Close one side of a machine's cabinet that holds 220 V controls. The panel must come off for service, be earthed through its fixings and leave no gap for a finger. One per machine, 20 a year.

Datum: the middle of the opening.
- Opening: 620 wide, 598 high, framed by 40 mm slotted aluminium bars whose outer faces are flush.
- The upright bars' slots run at x ±330 and take M5 nuts at any height.
- The underside of the machine's table is 339 above the middle.
- Operators and cleaners brush against the edges.

A flat sheet screwed over the bars is enough; nothing has to be folded into the opening. It overlaps the 40 mm bars by 30 mm on every side, which makes it 680 x 658 mm and keeps it 10 mm below the table's underside.

Four M5 screws at x ±330, 245 mm above and below the middle, hold it into the slots, so one key frees it. At 1.2 mm thick, steel DC01 weighs about 4.2 kg, which one person can lift away.

The blank is laser-cut with 3 mm corners. Its edges are broken by 0.3 mm, because they stand proud of the frame where people pass. Powder coat covers it except round the screws, where bare metal makes the earth bond.

The part in build123d (millimetres):

```python
"""Side panel."""

from functools import cache
from build123d import *

def grid(us, vs):
    return [(u, v) for u in us for v in vs]


def both(size, middle=0):
    return middle - size, middle + size


CLEARANCE = {3: 3.4, 4: 4.5, 5: 5.5, 6: 6.6, 8: 9, 10: 11, 12: 13.5}
EDGE_BREAK = 0.3  # on the cut edges of sheet and plate that a hand meets
DECK_Z = 780  # the table's face, above the floor
DECK_BACK = 420
DECK_T = 12
BAR = 40
FRAME_FRONT = -280
LOW_RAIL_Z = 110
FRAME_TOP = DECK_Z - DECK_T
TOP_RAIL_Z = FRAME_TOP - BAR / 2
FRONT_Y = FRAME_FRONT + BAR / 2
BACK_Y = DECK_BACK - BAR / 2
SIDE_RAIL_L = BACK_Y - FRONT_Y - BAR
OPENING_H = TOP_RAIL_Z - LOW_RAIL_Z - BAR
PANEL_T = 1.2
PANEL_CORNER = 3
PANEL_LAP = 30
PANEL_SCREW_Z = 245


def break_rims(faces):
    chamfer([edge for face in faces for edge in face.outer_wire().edges()], EDGE_BREAK)


def flat_panel(width, height, t, holes):
    """holes: (diameter, points)."""
    with BuildPart() as panel:
        with BuildSketch():
            RectangleRounded(width, height, PANEL_CORNER)
            for d, points in holes:
                with Locations(*points):
                    Circle(d / 2, mode=Mode.SUBTRACT)
        extrude(amount=t)
    return panel.part


def dressed(blank):
    """A plate or strip with the edges of its lowest and its highest face broken."""
    with BuildPart() as plate:
        add(blank)
        faces = plate.faces().sort_by(Axis.Z)
        break_rims([faces[0], faces[-1]])
    return plate.part


SIDE_PANEL_SCREWS = grid(both((BACK_Y - FRONT_Y) / 2), both(PANEL_SCREW_Z))


@cache
def make_side_panel():
    return dressed(flat_panel(SIDE_RAIL_L + 2 * PANEL_LAP, OPENING_H + 2 * PANEL_LAP, PANEL_T, [(CLEARANCE[5], SIDE_PANEL_SCREWS)]))


result = make_side_panel()
```
